A dry box for the battery and drives of a pool cleaner. Datum: centre of the cover's seat.

- Cover: flat where it seats, with a 94.6 × 224.6 mm spigot that reaches 3 mm into the box; closed on a 3 mm cord laid as a 102 × 232 mm loop, with 14 screw holes outside it, at most 49 mm apart along the long sides.
- Two output shafts, 12 mm, on one cross axis 14.5 mm aft and 25 mm down. Each has a 12 × 21 × 5 bearing from 114.5 mm out and a 12 × 22 × 5 seal from 120 mm.
- Lithium pack, 74 × 132 × 24 mm, on the floor, 5 mm forward of centre.
- Drive bracket: underside 54 mm down; five screws, one 39 mm aft on the middle, the others 9 and 37 mm forward, 74 mm to each side.
- Hull: four feet, 95 mm down, at 35 mm forward and 33 mm aft, 96 mm to each side.
- Room low down: 53 mm forward, 52 mm aft.
- IP68 at 2 m, 20 kPa.
- 20,000 a year.

A lithium pack inside and water outside lead to flame-retardant PC-ABS, injection moulded in one piece so that only the rim and two shaft holes need sealing.

The walls are 3.5 mm. At 20 kPa the floor carries about 450 N, so seven ribs, 9 mm deep, cross it on the outside and leave the inside flat for the pack.

The cord lies in a groove 2.35 mm deep, which squeezes it by a fifth. The 4 mm flange would bend between screws, so a 45° haunch backs the groove and a gusset runs from each screw boss to the wall.

Moulding needs draft, and a bearing needs a true bore. The bearing and seal seats are therefore moulded undersize and bored afterwards, the bearing's to 20.94 mm for a press fit.

Low ribs locate the pack. Five posts rise beside it to carry the bracket, and four feet below take screws from under the hull.

The model, in CadQuery:

```python
"""Motor box. stock is left on the diameters of the seats, which are bored after moulding; at 0 they are drawn as bored.
The brief's datum, the centre of the cover's seat, lies at (29, 0, 110) here; x points aft and z up."""

import math
import cadquery as cq

UP = (0, 0, 1)
DOWN = (0, 0, -1)
SIDES = (-1, 1)  # left, right
DRAFT = 0.6
COVE, ROOT = 1.2, 0.8  # radii of inside corners: between walls, and at the roots of ribs
PILOT = {2.9: 2.3, 3.5: 2.8, 4.2: 3.3}  # holes for thread-forming screws
AXLE_X, AXLE_Z = 97.5, 85
MODULE = 1.5
RING_TEETH = 90
PINION_TEETH = 18
CENTRES = MODULE * (RING_TEETH - PINION_TEETH) / 2
DRIVE_X, DRIVE_Z = AXLE_X - CENTRES, AXLE_Z
HULL_T = 3
FLOOR_Z = 12
BOX_X, BOX, BOX_T, BOX_Z, LID_SEAT_Z, BOX_R, BOX_FLANGE = 29, (102, 232), 3.5, 27, 110, 12, (11, 4)
BOX_FEET = [(-6, 96), (62, 96)]
BOX_SCREWS = [*((x, y) for x in (-28, 86) for y in range(-98, 99, 49)), *((x, s * 122) for x in (-2, 68) for s in SIDES)]
HAUNCH, FLOOR_RIBS, FLOOR_RIB = 5, range(-78, 79, 26), (2.4, 9)
GROOVE = (3.8, 2.35)
BEARING, BEARING_Y, SEAL, SEAL_Y = (12, 21, 5), 114.5, (12, 22, 5), 120  # 6801-2RS; radial shaft seal 12 x 22 x 5
BATTERY = (74, 132, 24)
BATTERY_X = 24
BRACKET_Z = 56
BRACKET_SCREWS = [(68, 0), (-8, -74), (-8, 74), (20, -74), (20, 74)]


def tan(degrees):
    return math.tan(math.radians(degrees))


def both(points, z):
    """Each (x, y) on the left and on the right, at height z."""
    return [(x, s * y, z) for s in SIDES for x, y in points]


def oblong(size, r=0):
    sketch = cq.Sketch().rect(*size)
    return sketch.vertices().fillet(r) if r else sketch


def block(places, size, height, r=0, draft=DRAFT):
    """Drafted pads or pockets; size is at the places, and a negative height goes down."""
    less = abs(height) * tan(draft)
    base = oblong(size, r)
    tip = oblong((size[0] - 2 * less, size[1] - 2 * less), r and r - less).moved(cq.Location(cq.Vector(0, 0, height)))
    return cq.Workplane().newObject([cq.Workplane("XY", origin=p).placeSketch(base, tip).loft(ruled=True).val() for p in places])


def boss(places, d, height, way=UP, draft=DRAFT):
    """Round bosses or holes, d across at their places and narrowing along way."""
    way = cq.Vector(way)
    if draft:
        solids = [cq.Solid.makeCone(d / 2, d / 2 - height * tan(draft), height, cq.Vector(p), way) for p in places]
    else:
        solids = [cq.Solid.makeCylinder(d / 2, height, cq.Vector(p), way) for p in places]
    return cq.Workplane().newObject(solids)


def pilot(body, places, screw, depth, way=UP):
    """Holes for thread-forming screws, with a lead-in."""
    return body.cut(boss(places, PILOT[screw] + 0.1, depth, way)).cut(boss(places, screw, 0.5, way, 35))


def rib(plane, points, thickness):
    """A rib on the plane's outline. It is thickness at its first point and thins from there along the plane's y, by the draft."""
    wires = []
    for s in SIDES:
        face = [(x, y, s * (thickness / 2 - abs(y - points[0][1]) * tan(DRAFT))) for x, y in points]
        wires.append(cq.Wire.makePolygon([plane.toWorldCoords(p) for p in face], close=True))
    return cq.Solid.makeLoft(wires, True)


def cove(body, r, where=lambda at: True, last=True, over=0):
    """Rounds the sharp inside corners that the last feature left (or all), if they are longer than over and their middles lie where."""
    solid = body.val()
    old = {edge.hashCode() for edge in body.end().edges().vals()} if last else set()
    faces = {}
    for face in body.faces().vals():
        for edge in face.Edges():
            faces.setdefault(edge.hashCode(), []).append(face)
    corners = []
    for edge in body.edges().vals():
        if edge.hashCode() in old or edge.Length() <= over:
            continue
        at = edge.positionAt(0.5)
        if not where(at):
            continue
        pair = faces[edge.hashCode()]
        a, b = pair[0].normalAt(at), pair[-1].normalAt(at)
        # beside an inside corner there is material behind either face
        if a.cross(b).Length > 0.5 and solid.isInside(at + (a - b) * 0.01):
            corners.append(edge)
    return body.newObject(corners).fillet(r)


BEARING_SEAT = BEARING[1] - 0.06


def round_box(more):
    """The box's outline at its rim, grown by more: size and corner radius."""
    return dict(size=(BOX[0] + 2 * more, BOX[1] + 2 * more), r=BOX_R + more)


stock = 0

rim, floor, end = (BOX_X, 0, LID_SEAT_Z), BOX_Z + BOX_T, BOX[1] / 2
box = block([rim], height=BOX_Z - LID_SEAT_Z, draft=1, **round_box(0))
box = box.faces("<Z").edges().fillet(1.5 * BOX_T)
box = box.union(block([rim], height=-BOX_FLANGE[1], **round_box(BOX_FLANGE[0])))
box = box.union(block([(BOX_X, 0, LID_SEAT_Z - BOX_FLANGE[1])], height=-HAUNCH - 1, draft=45, **round_box(HAUNCH)))  # backs the gasket's groove
for x, y in BOX_SCREWS:  # gussets from the screws' bosses to the wall
    way = cq.Vector(0, y, 0) if abs(y) > end else cq.Vector(x - BOX_X, 0, 0)
    gusset = [(0, 0), (-0.2, -11.5), (-7, -20), (-7, 0)]
    box = box.union(rib(cq.Plane((x, y, LID_SEAT_Z - 1), way, way.cross(cq.Vector(UP))), gusset, 2.6))
box = cove(box, ROOT, lambda at: at.z < LID_SEAT_Z - BOX_FLANGE[1] - HAUNCH, last=False, over=8)
box = box.union(block([(BOX_X, y, floor) for y in FLOOR_RIBS], (BOX[0] - 4, FLOOR_RIB[0]), -FLOOR_RIB[1] - BOX_T))  # against the water's pressure
box = cove(box, ROOT, lambda at: abs(at.x - BOX_X) < 1)
for s in SIDES:
    box = box.union(boss([(DRIVE_X, s * (end - 2), DRIVE_Z)], SEAL[1] + 6.6, SEAL_Y + SEAL[2] + 1 - end + 2, (0, s, 0)))
    box = cove(box, ROOT)
box = box.cut(block([rim], height=floor - LID_SEAT_Z, draft=1, **round_box(-BOX_T)))
box = cove(box, BOX_T / 2)
groove = block([rim], height=-GROOVE[1], draft=3, **round_box(GROOVE[0] / 2))  # for a 3 mm cord
groove = groove.cut(block([rim], height=-GROOVE[1], draft=-3, **round_box(-GROOVE[0] / 2)))
box = box.cut(groove)
for s in SIDES:
    mouth = SEAL_Y + SEAL[2] + 1
    for d, depth, draft in ((SEAL[1] + 1.2, 0.8, 37), (SEAL[1] - stock, mouth - SEAL_Y, 0), (BEARING_SEAT - stock, mouth - BEARING_Y, 0), (BEARING[1] - 3, 16, 0)):
        box = box.cut(boss([(DRIVE_X, s * mouth, DRIVE_Z)], d, depth, (0, -s, 0), draft))
    box = box.union(block([(BATTERY_X, s * (BATTERY[1] / 2 + 1.3), floor)], (40, 2.2), 14))
    box = cove(box, ROOT)
    for x0, x1 in ((BOX_X - BOX[0] / 2 + 3, BATTERY_X - BATTERY[0] / 2 - 0.3), (BATTERY_X + BATTERY[0] / 2 + 0.3, BOX_X + BOX[0] / 2 - 3)):
        box = box.union(block([((x0 + x1) / 2, s * 45, floor)], (x1 - x0, 2.2), 8))
box = box.union(boss([(*p, LID_SEAT_Z - 1) for p in BOX_SCREWS], 7.6, 12, DOWN))
box = pilot(box, [(*p, LID_SEAT_Z) for p in BOX_SCREWS], 3.5, 11, DOWN)
box = box.union(boss(both(BOX_FEET, BOX_Z), 10.2, BOX_Z - FLOOR_Z - HULL_T, DOWN))
box = cove(box, COVE)
box = pilot(box, both(BOX_FEET, FLOOR_Z + HULL_T), 4.2, BOX_Z - FLOOR_Z - HULL_T)
posts = [(*p, BRACKET_Z) for p in BRACKET_SCREWS]
box = box.union(boss(posts, 7.4, BRACKET_Z - floor, DOWN, -DRAFT))
box = cove(box, ROOT)
box = pilot(box, posts, 3.5, BRACKET_Z - floor - 1, DOWN)

result = box
```
